At the end of a robot's forearm, a 76 mm square 6061 tube that stops 90 mm short of the wrist's axis, this housing holds the wrist's strain wave gear and reacts its 380 N m peak. From the middle plane along the axis, the gear's fixed ring, 110 mm across with a 90 mm spigot and sixteen M5 screws on a 100 mm circle, seats at 16 mm facing the motor, with one screw on the line of the gearmotor, which points back along the forearm and 18 degrees below it; a 55 x 72 x 9 mm bearing lies from -37 to -28 mm, and an angle sensor beside it has four M3 screws on an 80 mm circle and a 3 mm lead that must leave toward the forearm. The moving fork's plates stand at 42 mm each way; it works in rain, at 100 a year.

Gear and bearing must share one axis, so every seat is bored from the motor's side: 110 mm for the fixed ring, 90.5 mm past its spigot, then 71.98 mm for the bearing, which stops on a 3 mm lip.

The drum is 128 mm across, which leaves a 9 mm wall round the ring, and 80 mm long, 2 mm clear of each fork plate. A neck 80 mm square runs back to the tube. It stands 2 mm proud of the tube all round, a ledge for the weld, and 10 mm fillets blend it into the drum.

I mill it from a block of 6061-T6, which welds to the tube, and anodise the two together. Sixteen M5 threads, 14 mm deep, hold the gear.

The sensor's lead would be sheared between drum and fork plate, so it lies in a groove 7 mm wide and 8 mm deep that leads to the forearm.

The model, in build123d:

```python
"""Wrist housing."""

import math
from build123d import *

LEAD_IN = 0.5  # chamfer on every turned edge and bore mouth
TIGHT = 0.02  # interference of the pressed ring of a rolling bearing
PITCH = {3: 0.5, 4: 0.7, 5: 0.8, 6: 1, 8: 1.25, 10: 1.5, 12: 1.75, 20: 1.5}  # ISO 261 coarse; M20 is a gland thread
POT = (60, 87, 80)
SIZE_32 = dict(size=32, spline=(110, 14, 100, 5), spigot=(90, 3), reach=28, cup=82, boss=(52, 26, 3.2), bolts=(40, 8), dowels=(45, 5),
               washer=(8.4, 15), clamp=9, drum=128, fork=42, bearing=(55, 72, 9), pot=POT, groove=(47, 80), cover=(84, 57, 13),
               root=68, root_screws=(82, 108), blend=10)
SPLINE_SCREWS = 16
FORK_GAP = 2
HUB_L = 30
LIP_T = 3
ROOT_H = 80
FORE_L = 345
WRIST_MOTOR = 198
FORE_TUBE_END = 255
ZP = (0, 0, 1)
ZN = (0, 0, -1)
BELOW = (Align.CENTER, Align.CENTER, Align.MAX)
CUT = Mode.SUBTRACT


def polar(r, angle):
    return r * math.cos(math.radians(angle)), r * math.sin(math.radians(angle))


def both(half, middle=0):
    return middle - half, middle + half


def mid(span):
    return (span[0] + span[1]) / 2


def length(span):
    return span[1] - span[0]


def ring(pcd, count, z, start=0, at=(0, 0)):
    """Points on a bolt circle."""
    return [(at[0] + x, at[1] + y, z) for x, y in (polar(pcd / 2, start + 360 * k / count) for k in range(count))]


def facing(points, way):
    """Places at the points, with z out of the face that looks that way."""
    return [Location(Plane(origin=point, z_dir=way)) for point in points]


def outline(*corners, plane=Plane.XY):
    """A polygon from corners (x, y) or (x, y, radius)."""
    if sum(a[0] * b[1] - b[0] * a[1] for a, b in zip(corners, corners[1:] + corners[:1])) < 0:
        corners = corners[::-1]
    with BuildSketch(plane, mode=Mode.PRIVATE) as sketch:
        Polygon(*(corner[:2] for corner in corners), align=None)
        for x, y, radius in (corner for corner in corners if len(corner) == 3):
            fillet(sketch.vertices().sort_by_distance((x, y, 0))[0], radius)
    return sketch.sketch


def drilled(points, way, d, depth):
    with Locations(*facing(points, way)):
        Cylinder(d / 2, depth, align=BELOW, mode=CUT)


def bored(points, way, d, depth, mouth=None):
    """A hole with a lead-in, or with a countersink as wide as mouth."""
    mouth = mouth or d + 2 * LEAD_IN
    drilled(points, way, d, depth)
    with Locations(*facing(points, way)):
        Cone(d / 2, mouth / 2, (mouth - d) / 2, align=BELOW, mode=CUT)


def tapped(points, way, size, depth, through=False, beyond=2.5):
    """A metric thread; under a blind one the tap drill goes some pitches beyond it."""
    drilled(points, way, size, depth)
    if not through:
        drilled(points, way, round(size - PITCH[size] + 0.01, 1), depth + beyond * PITCH[size])


def drum_face(gear):
    return gear["fork"] - FORK_GAP


def cup_z(gear):
    return HUB_L - gear["fork"]


def spline_z(gear):
    seat = cup_z(gear) + gear["reach"]
    return seat, seat + gear["spline"][1]


def hub_bearing_z(gear):
    lip = LIP_T - drum_face(gear)
    return lip, lip + gear["bearing"][2]


def spline_screws(gear, z, start=0):
    return ring(gear["spline"][2], SPLINE_SCREWS, z, start)


def drum(gear, neck, motor_angle, lead_way):
    """The housing of a pitch joint on its neck. All seats are bored from the motor's side."""
    top, radius, (_, outside, width) = drum_face(gear), gear["drum"] / 2, gear["bearing"]
    seat, floor = spline_z(gear)[0], hub_bearing_z(gear)[1]
    with BuildPart() as housing:
        with BuildSketch() as side:
            Circle(radius)
            add(neck)
            fillet([v for v in side.edges().filter_by(GeomType.LINE).vertices() if abs(math.hypot(v.X, v.Y) - radius) < 0.01],
                   gear["blend"])
        extrude(amount=top, both=True)
        bored([(0, 0, top)], ZP, gear["spline"][0], top - seat)
        drilled([(0, 0, top)], ZP, gear["spigot"][0] + 0.5, top - floor)
        bored([(0, 0, floor)], ZP, outside - TIGHT, width)
        drilled([(0, 0, top)], ZP, outside - 2 * LIP_T, 2 * top)
        tapped(spline_screws(gear, seat, motor_angle), ZP, gear["spline"][3], 14)
        tapped(ring(gear["pot"][2], 4, -top, lead_way + 45), ZN, 3, top + floor, through=True)
        with BuildSketch(Plane.XY.offset(-top).rotated((0, 0, lead_way))):
            with Locations((mid(gear["groove"]), 0)):
                SlotCenterToCenter(length(gear["groove"]), 7)
        extrude(amount=8, mode=CUT)
        drilled([(*polar(gear["groove"][0], lead_way), -top)], ZN, 9, 26)  # potted round the sensor's lead; the silicone is left out
    return housing.part


end, (low, high) = FORE_TUBE_END - FORE_L, both(ROOT_H / 2)

result = drum(SIZE_32, outline((end, low), (0, low), (0, high), (end, high)), WRIST_MOTOR, 180)
```
